- Inside a fibre adapter, two of these stand back to back at the optical plane (z = 0). Together they hold a split sleeve, and each latches one SC plug.
- Sleeve: 3.2 mm across, 11.4 mm long, centred on z = 0. It must float slightly and not fall out. A 2.5 mm ferrule enters from each end.
- Plug: caught by two hooks 5.5 mm apart at z = 7, on arms up to 3.9 mm wide. Going in, it lifts each hook 0.65 mm. Its outer shell, drawn back, must lift the hooks by lugs 5.1 mm wide at the tips. The room round the ferrule takes a tube 4.7 mm across.
- Housing: pocket 6.7 x 9.0 mm, 0.8 mm deep from z = 0, behind a window 5.6 mm wide.
- Load: 100 N pull on the plug, 50 N a hook.
- 500 matings, -20 to +60 °C.
- 96,000 a year.

The arms set the material. Each is 3.9 x 0.75 mm and takes 50 N at a lever of 0.75 mm, which makes 120 MPa with the direct tension. PBT with 30% glass has about 130; unfilled it has about 55. That leaves only 8% at room temperature. At +60 °C the glass-filled PBT has only about 100, so in it the arms miss the 100 N pull. The holder must be moulded in PPA with 33% glass instead, which still has about 150 when that warm. The 100 N pull is to be tested at +60 °C.

Either grade breaks at little over 2% strain. On a rigid base a 0.65 mm lift would cost the arm 1.9%. I taper the base's ends and relieve them by up to 0.1 mm underneath, so that they bend too. I expect about 1%, to be tested.

The tube is 4.68 mm outside with a 3.28 mm bore, which leaves a 0.7 mm wall. The sleeve gets 0.08 mm of float across, and 0.3 mm along between the two 2.8 mm lips. Two dowels enter the facing holder's notches with 0.02 mm of play a side and keep the bores in line.

The mould parts through the axis, so hooks and lugs draw free, and one slide carries the bore's pin.

The part in CadQuery (millimetres):

```python
"""Sleeve holder. A tube between two latch arms. Two dowels enter the facing holder's notches, so that the pair floats as one."""

import cadquery as cq

PLAY = 0.1
ROOT_R = 0.3
LEAD = 0.2
BASE_W, BASE_L, BASE_T, BASE_RELIEF = 6.6, 8.9, 0.8, 0.1  # its tapered ends lie free and bend with the arms
DOWEL_W, DOWEL_L, DOWEL_H, DOWEL_Y, DOWEL_PLAY = 0.8, 1, 0.7, 0.7, 0.02
TUBE_D, TUBE_H, TUBE_BORE, TUBE_BORE_H, TUBE_LIP_D = 4.68, 6.5, 3.28, 5.85, 2.8  # the wall is the thinnest that fills
ARM_W, ARM_T, ARM_GAP, ARM_H, ARM_R = 3.9, 0.75, 7, 9, 0.5  # a plug strains arm and base by 1%
HOOK_GAP, HOOK_Z, HOOK_LAND = 5.5, 7, 0.6
LUG_W, LUG_RAMP, LUG_LAND, LUG_LEAD = 5.1, 1, 0.5, 0.2  # the plug's shell, pulled back, runs under the lugs

inner, outer, hook, dowel_x = ARM_GAP / 2, ARM_GAP / 2 + ARM_T, HOOK_GAP / 2, (BASE_W - DOWEL_W) / 2

base = (
    cq.Workplane("XY")
    .polyline([(-BASE_W / 2, 0), (BASE_W / 2, 0), (BASE_W / 2, TUBE_D / 2), (ARM_W / 2, BASE_L / 2),
               (-ARM_W / 2, BASE_L / 2), (-BASE_W / 2, TUBE_D / 2)])
    .close()
    .extrude(BASE_T)
)
relief = (
    cq.Workplane("YZ")
    .polyline([(TUBE_D / 2, 0), (BASE_L / 2, 0), (BASE_L / 2, BASE_RELIEF)])
    .close()
    .extrude(BASE_W, both=True)
)
arm = (  # arm, hook and lead-in
    cq.Workplane("YZ")
    .moveTo(inner - 2 * ARM_R, BASE_T / 2)
    .lineTo(outer, BASE_T / 2)
    .lineTo(outer, ARM_H)
    .lineTo(inner + LUG_LEAD, ARM_H)
    .lineTo(hook, HOOK_Z + HOOK_LAND)
    .lineTo(hook, HOOK_Z)
    .lineTo(inner, HOOK_Z)
    .lineTo(inner, BASE_T + ARM_R)
    .tangentArcPoint((inner - ARM_R, BASE_T), relative=False)
    .lineTo(inner - 2 * ARM_R, BASE_T)
    .close()
    .extrude(ARM_W / 2, both=True)
)
lugs = (  # release lugs, ramped toward the root and toward the mouth
    cq.Workplane("YZ")
    .polyline([(outer, HOOK_Z), (outer, ARM_H), (inner + LUG_LEAD, ARM_H), (inner, HOOK_Z + LUG_RAMP + LUG_LAND),
               (inner, HOOK_Z + LUG_RAMP), (outer - PLAY, HOOK_Z)])
    .close()
    .extrude(LUG_W / 2, both=True)
)
tube = (
    cq.Workplane("XZ")
    .polyline([(0, 0), (TUBE_D / 2, 0), (TUBE_D / 2, TUBE_H - LEAD), (TUBE_D / 2 - LEAD, TUBE_H), (0, TUBE_H)])
    .close()
    .revolve(360, (0, 0, 0), (0, 1, 0))
)
dowels = (
    cq.Workplane("XY")
    .pushPoints([(dowel_x, DOWEL_Y), (-dowel_x, -DOWEL_Y)])
    .rect(DOWEL_W, DOWEL_L)
    .extrude(-DOWEL_H)
    .edges("<Z")
    .chamfer(LEAD)
)
notches = (
    cq.Workplane("XY")
    .pushPoints([(dowel_x, -DOWEL_Y), (-dowel_x, DOWEL_Y)])
    .rect(DOWEL_W + 2 * DOWEL_PLAY, DOWEL_L + 2 * DOWEL_PLAY)
    .extrude(BASE_T + ROOT_R)
)

holder = (
    base.cut(relief)
    .union(arm)
    .union(lugs)
    .mirror("XZ", union=True)
    .union(tube)
    .edges(cq.selectors.NearestToPointSelector((0, 0, BASE_T)))
    .fillet(ROOT_R)
)
holder = (
    holder.copyWorkplane(cq.Workplane("YX"))
    .pushPoints([(0, 0)])
    .cskHole(TUBE_BORE, TUBE_BORE + 2 * LEAD, 90, depth=TUBE_BORE_H)
    .pushPoints([(0, 0)])
    .hole(TUBE_LIP_D)
)

result = holder.union(dowels).cut(notches)
```
